We need the outlet that joins a spin coater's bowl to its drain elbow. Used photoresist, IPA, TMAH and dilute HF run through it by gravity, at up to 50 °C. The free bore must be at least 19 mm, and the gutter must not hold a puddle.

Heights are from the bowl's underside.
- Bowl: thread M30 × 2 up to 19.5 mm, with a mouth 31 mm wide and 4 mm deep at the underside. The gutter's floor is at 20 mm. The joint must not leak, because electrics lie below.
- Drive plate under the bowl: 10 mm thick, with a 50 mm hole.
- Elbow: a G3/4 swivel nut with a flat seal, 24 × 19 mm. The seal's upper face is at -55 mm, and the nut reaches up to -38 mm.

It must be possible to tighten the outlet with the drive plate in place. Fifty a year.

PTFE stands all four liquids, and the part is round, so it is turned from rod. The bore is a straight 19 mm, opened by a 2 mm chamfer at the top. The spigot ends at 19.5 mm, 0.5 mm under the gutter's floor, so its end forms no dam.

A flange 46 mm across bears on the bowl's underside, with 2 mm to spare in the plate's hole. Its face holds a 37 × 2 O-ring in a groove 1.6 mm deep, which gives 20% squeeze.

The flange is 18 mm high. Its lowest 8 mm stand below the drive plate and have spanner flats 41 mm apart. The flats can't run to the top, because they lie 20.5 mm from the axis and the groove reaches 20.8 mm: at full height they would cut into it.

The lower end has a G3/4 thread for the swivel nut. The wall under that thread is still 2.3 mm.

The model, in FreeCAD:

```python
"""Drain spigot."""

import math
import FreeCAD as App
import Part
from FreeCAD import Vector

G34 = 26.44
G34_PITCH = 1.814
LARGE_PITCH = 2
CORD, CORD_GROOVE_W, CORD_GROOVE = 2, 2.65, 1.6  # small O-rings, squeezed 20%
PLATE_Z = 205
PLATE_T = 10
BOWL_Z = PLATE_Z + PLATE_T
GUTTER_Z = 235
DRAIN_Z = 140
DRAIN_BORE = 19
DRAIN_THREAD = 30
DRAIN_TUBE = 28
SUMP_Z = GUTTER_Z - 0.5  # the spigot ends here
SPIGOT_D = 46
SPIGOT_H = 18
SPIGOT_FLATS = 41
SPIGOT_SEAL = 37
SPIGOT_FLATS_H, PTFE_LEAD = 8, 0.7  # with a short lead, all of a PTFE thread bears, and little liquid stands at its tip
ELBOW_REACH = 37
ELBOW_STOP = 20


def turned(*corners):
    """A contour of (r, z), revolved about z."""
    points = [Vector(r, 0, z) for r, z in corners]
    section = Part.Face(Part.makePolygon(points + points[:1]))
    return section.revolve(Vector(0, 0, 0), Vector(0, 0, 1), 360)


def block(xs, ys, zs):
    return Part.makeBox(*(abs(b - a) for a, b in (xs, ys, zs)), Vector(min(xs), min(ys), min(zs)))


def groove(radii, zs):
    return turned((radii[0], zs[0]), (radii[1], zs[0]), (radii[1], zs[1]), (radii[0], zs[1]))


def face_groove(ring, z, way):
    """Groove for a small O-ring of that bore, sunk from the face at z."""
    middle = (ring + CORD) / 2
    return groove((middle - CORD_GROOVE_W / 2, middle + CORD_GROOVE_W / 2), sorted((z, z + way * CORD_GROOVE)))


def male_thread(d, pitch, tip, shoulder, lead=None):
    """Corners (r, z) of a turned thread, from the chamfer at its tip (45 degrees, or so long a lead) to the relief at its shoulder."""
    way, deep, relief = math.copysign(1, shoulder - tip), round(0.75 * pitch, 1), round(4 * pitch) / 2
    return [(d / 2 - deep, tip), (d / 2, tip + way * (lead or deep)), (d / 2, shoulder - way * relief), (d / 2 - deep, shoulder - way * relief), (d / 2 - deep, shoulder)]


end, top, bore = DRAIN_Z + ELBOW_STOP - BOWL_Z, SUMP_Z - BOWL_Z, DRAIN_BORE / 2
neck = end + ELBOW_REACH - ELBOW_STOP + 5
spigot = turned((bore, end), *male_thread(G34, G34_PITCH, end, neck), (DRAIN_TUBE / 2, neck), (DRAIN_TUBE / 2, -SPIGOT_H), (SPIGOT_D / 2, -SPIGOT_H), (SPIGOT_D / 2, 0),
                *reversed(male_thread(DRAIN_THREAD, LARGE_PITCH, top, 0, PTFE_LEAD)), (bore + 2, top), (bore, top - 2))
corner = [e for e in spigot.Edges if isinstance(e.Curve, Part.Circle)
          and abs(e.Curve.Radius - DRAIN_TUBE / 2) < 1e-4 and abs(e.Curve.Center.z + SPIGOT_H) < 1e-4]
spigot = spigot.makeFillet(2, corner)
spigot = spigot.cut(face_groove(SPIGOT_SEAL, 0, -1))
for s in (-1, 1):
    spigot = spigot.cut(block((s * SPIGOT_FLATS / 2, s * SPIGOT_D), (-SPIGOT_D, SPIGOT_D), (-SPIGOT_H, SPIGOT_FLATS_H - SPIGOT_H)))  # spanner flats

result = spigot
Part.show(result)
```
